The carriage of an air slide takes 12 kg and 200 N of thrust. Positions are from the cylinder's axis and the carriage's mid-length; 79.4 mm of length is available. Round the axis floats a magnet cartridge, 35 mm across and 63.8 mm long, in two 35 x 3 mm O-rings; a 3 mm spacer and a 40 mm circlip hold each end. Rods run at ±35 mm, 9.5 mm below the axis. Each rod has two bushes for 19.05 mm seats, 20 mm long with 20.4 x 1.5 mm flanges, and 20.8 x 3.2 mm press-in wipers outside them. Tooling bolts on 25.4 mm above the axis by four #10-32 screws, 54 mm along by 42 mm across. The mounting surface is 27 mm below, and a switch track 49.2 mm to one side reads a 6 x 3 mm magnet 8.8 mm above the axis. Grease from one #10-32 nipple must reach cartridge and rods. We build 1,000 a year.

The outline is constant along the travel, so I start from a 6061-T6 extrusion with a cored centre and mill the rest. Width is 93 mm: the wiper recesses reach 45.3 mm out and leave 1.2 mm of wall, the thinnest place. The underside clears the mounting surface by 3.5 mm.

The centre bore is 36 mm, so the cartridge has 0.5 mm of clearance all round. At both ends it opens to 40 mm, which squeezes the 3 mm O-rings into a 2.5 mm gap and takes spacer and circlip. Between them a 39 mm relief forms a grease room 2 mm deep round the cartridge. The nipple's hole enters it from the front, and two 3.5 mm ways, drilled at 45 degrees through the bore's mouth, lead to the rod bores between the bushes.

Only the 51.6 mm wide pad is raised, by 2 mm, to carry the tooling. The switch magnet has a blind pocket in the rear face.

The part in build123d (millimetres):

```python
"""Carriage."""

import math
from build123d import *

INCH = 25.4
UNF_10 = (4.83, INCH / 32, 4.1)  # #10-32
CARRIAGE_L = 79.4
TUBE_Z = 27
ROD_Y, ROD_Z = 35, 17.5
BREAK = 0.3  # broken edge
SEAL_TAPER = 30  # lead-in for a seal
TRACK_TOP = 39.8
TRACK_HEAD = 8
CARRIAGE_W = 93
PAD_W, PAD_TOP, PAD_STEP = 51.6, INCH, 2
SIDE_TOP, SIDE_BOTTOM = 21, -18
BELLY_W, BELLY_Z = 77, -23.5
LOAD_X, LOAD_Y = 54, 42  # four #10-32 holes
LOAD_TAP, LOAD_DRILL = 8, 10
CENTRE_BORE = 36
GLAND_D, GLAND_W, GLAND_LEAD = 40, 4, 0.6  # at each end, for the O-ring that shuts the grease room
CLIP_GROOVE_D = 42.5
CLIP_GROOVE_W = 1.85
CLIP_X = 35.1
GREASE_ROOM_D, GREASE_ROOM_L = 39, 53  # round the cartridge, filled at assembly
BUSH_SEAT = 0.75 * INCH
ROD_WIPER_D = 13 / 16 * INCH
RECESS_DEEP = 5
NIPPLE_X, NIPPLE_Z = -24, 12
NIPPLE_TAP = 6.5
NIPPLE_DRILL = CARRIAGE_W / 2 - math.sqrt((CENTRE_BORE / 2) ** 2 - NIPPLE_Z**2)  # into the grease room
GREASE_WAY_D, GREASE_WAY_X, GREASE_WAY_L = 3.5, -16, 17.5  # slanted ways from beside the nipple to the rod bores
SENSE_D, SENSE_T, SENSE_PLAY = 6, 3, 0.2  # switch magnet
SENSE_Z = TRACK_TOP - TRACK_HEAD / 2 - TUBE_Z  # level with the track's slot
SPACER_T = 3
GLAND_X = CLIP_X - SPACER_T - GLAND_W
UP = (Align.CENTER, Align.CENTER, Align.MIN)


def half_section(*points):
    """Half section of a round piece about Z, from (diameter, z) corners."""
    with BuildSketch(Plane.XZ) as half:
        Polygon(*[(d / 2, z) for d, z in points], align=None)
    return half.sketch


def hole(d, depth, lead=0.0, point=0, taper=45):
    """A hole down from the current locations, with a chamfered mouth and, with a point angle, the drill's cone."""
    cone = d / 2 / math.tan(math.radians(point / 2)) if point else 0
    mouth = [(d + 2 * lead, 0), (d, -lead / math.tan(math.radians(taper)))] if lead else [(d, 0)]
    add(Solid.revolve(half_section((0, 0), *mouth, (d, -depth), (0, -depth - cone)).face(), 360, Axis.Z), mode=Mode.SUBTRACT)


def tapped(thread, depth, drilled, lead=BREAK, point=140):
    hole(thread[0], depth, lead)
    hole(thread[2], drilled, point=point)


def grease_ways():
    """Start and direction of the ways from the carriage's grease room to its rod bores, drilled at 45 degrees through the centre bore's mouth."""
    aims = [Vector(0, side * ROD_Y, ROD_Z - TUBE_Z).normalized() for side in (-1, 1)]
    return [(aim * (CENTRE_BORE / 2 - GREASE_WAY_D / 2) + Vector(GREASE_WAY_X, 0, 0), (aim + Vector(1, 0, 0)).normalized()) for aim in aims]


def carriage_outline(pad_top=PAD_TOP):
    half = [(BELLY_W / 2, BELLY_Z), (CARRIAGE_W / 2, SIDE_BOTTOM), (CARRIAGE_W / 2, SIDE_TOP), (PAD_W / 2, PAD_TOP - PAD_STEP), (PAD_W / 2, pad_top)]
    return half + [(-y, z) for y, z in reversed(half)]


ends = lambda y, z: [Plane((side * CARRIAGE_L / 2, y, z), z_dir=(side, 0, 0)) for side in (-1, 1)]
with BuildPart() as carriage:
    with BuildSketch(Plane.YZ):
        Polygon(*carriage_outline(), align=None)
    extrude(amount=CARRIAGE_L / 2, both=True)
    # Cartridge bore, with its glands, grease room and circlip grooves
    with Locations(*ends(0, 0)):
        hole(GLAND_D, CARRIAGE_L / 2 - GLAND_X, GLAND_LEAD, taper=SEAL_TAPER)
    with Locations(*[Plane((side * GLAND_X, 0, 0), z_dir=(side, 0, 0)) for side in (-1, 1)]):
        hole(CENTRE_BORE, GLAND_X, BREAK)
    Cylinder(GREASE_ROOM_D / 2, GREASE_ROOM_L, rotation=(0, 90, 0), mode=Mode.SUBTRACT)
    with Locations(*[Plane((side * CLIP_X, 0, 0), z_dir=(side, 0, 0)) for side in (-1, 1)]):
        Cylinder(CLIP_GROOVE_D / 2, CLIP_GROOVE_W, align=UP, mode=Mode.SUBTRACT)
    # Bush bores, with recesses for flange and wiper
    with Locations(*ends(-ROD_Y, ROD_Z - TUBE_Z), *ends(ROD_Y, ROD_Z - TUBE_Z)):
        hole(BUSH_SEAT, CARRIAGE_L)
        hole(ROD_WIPER_D, RECESS_DEEP, BREAK)
    # Load holes, #10-32
    with Locations((0, 0, PAD_TOP)), GridLocations(LOAD_X, LOAD_Y, 2, 2):
        tapped(UNF_10, LOAD_TAP, LOAD_DRILL, 0.2)
    # Grease ways
    with Locations(Plane((NIPPLE_X, -CARRIAGE_W / 2, NIPPLE_Z), z_dir=(0, -1, 0))):
        tapped(UNF_10, NIPPLE_TAP, NIPPLE_DRILL, lead=0, point=118)
    with Locations(*[Plane(start, z_dir=-way) for start, way in grease_ways()]):
        hole(GREASE_WAY_D, GREASE_WAY_L, point=118)
    # Pocket of the switch magnet
    with Locations(Plane((0, CARRIAGE_W / 2, SENSE_Z), z_dir=(0, 1, 0))):
        hole(SENSE_D + SENSE_PLAY, SENSE_T, point=118)

result = carriage.part
```
